- A thin sensor wire runs along the rear edge of an 8 mm thick base plate in a dental mill. It must be covered against dust and snagging.
- Datum: top rear edge of the plate, midway between its two M3 threads; x right.
- The plate has a rebate for the wire along that edge, 3 mm deep and 6 mm high. Tape holds the wire in it.
- M3 threads in the plate: x ±57, 6 mm in front of the edge.
- On top of the plate, a support ends at x −100 and a drive housing begins at x 92. Under that housing the plate's edge runs on to x 171 and should be covered too.
- A tilting housing swings past behind; stay within 6 mm of the edge, and above the plate's underside.
- The wire must come out without unplugging it. No load.
- One per machine, 1,000 a year.

An angle of sheet laid over the edge makes the rebate into a duct, and it draws off to the rear without touching the wire's ends. Steel DC01, 0.9 mm thick, is cut by laser, bent once and painted.

- The upper leg lies on the plate, 13.5 mm wide, and has two 3.4 mm holes for the M3 screws.
- The rear leg hangs down to the plate's underside. Its outer face is 4 mm behind the edge, inside the 6 mm allowed. With the rebate, the wire has about 6 x 6 mm. Below, a slot of 3 mm stays open between the edge and the leg; the tape keeps the wire from slipping out there.
- The angle runs from x −99.7 to 91.7, which leaves 0.3 mm to the support and to the housing.
- Beyond that, the rear leg alone goes on as a tongue 6 mm high to x 171. It starts below the bend, so it stays flat and slips under the housing.

CAD program (CadQuery, mm):

```python
"""Wire duct. The plate's top rear edge lies at y 65, z 0; y runs to the rear."""

import cadquery as cq

CLEAR = {2.5: 2.9, 3: 3.4, 4: 4.5}
COVER_T = 0.91
BEND_R = 1.5
SEAM = 0.3
BASE_X = (-130, 171)
BASE_T = 8
DUCT_SCREWS = [(-57, 59), (57, 59)]
DUCT_Y = (55.5, 69)
LEFT_X = (BASE_X[0], -100)
LEAD = 0.5  # from the bend down to the tongue
SIDE_X = (92, 172)

start, end = LEFT_X[1] + SEAM, SIDE_X[0] - SEAM
inner_y = DUCT_Y[1] - COVER_T
bend_y = inner_y - BEND_R

# The bent sheet
duct = (
    cq.Workplane("YZ", origin=(start, 0, 0))
    .moveTo(DUCT_Y[1], -BASE_T)
    .lineTo(DUCT_Y[1], -BEND_R)
    .tangentArcPoint((bend_y, COVER_T), relative=False)
    .lineTo(DUCT_Y[0], COVER_T)
    .lineTo(DUCT_Y[0], 0)
    .lineTo(bend_y, 0)
    .tangentArcPoint((inner_y, -BEND_R), relative=False)
    .lineTo(inner_y, -BASE_T)
    .close()
    .extrude(end - start)
)

# The tongue that carries the back wall on to the end of the base
tongue = cq.Workplane("XY", origin=(end, inner_y, -BASE_T)).box(
    BASE_X[1] - end, COVER_T, BASE_T - BEND_R - LEAD, centered=False
)

result = (
    duct.union(tongue)
    .copyWorkplane(cq.Workplane("XY", origin=(0, 0, COVER_T)))
    .pushPoints(DUCT_SCREWS)
    .hole(CLEAR[3], COVER_T)
)
```
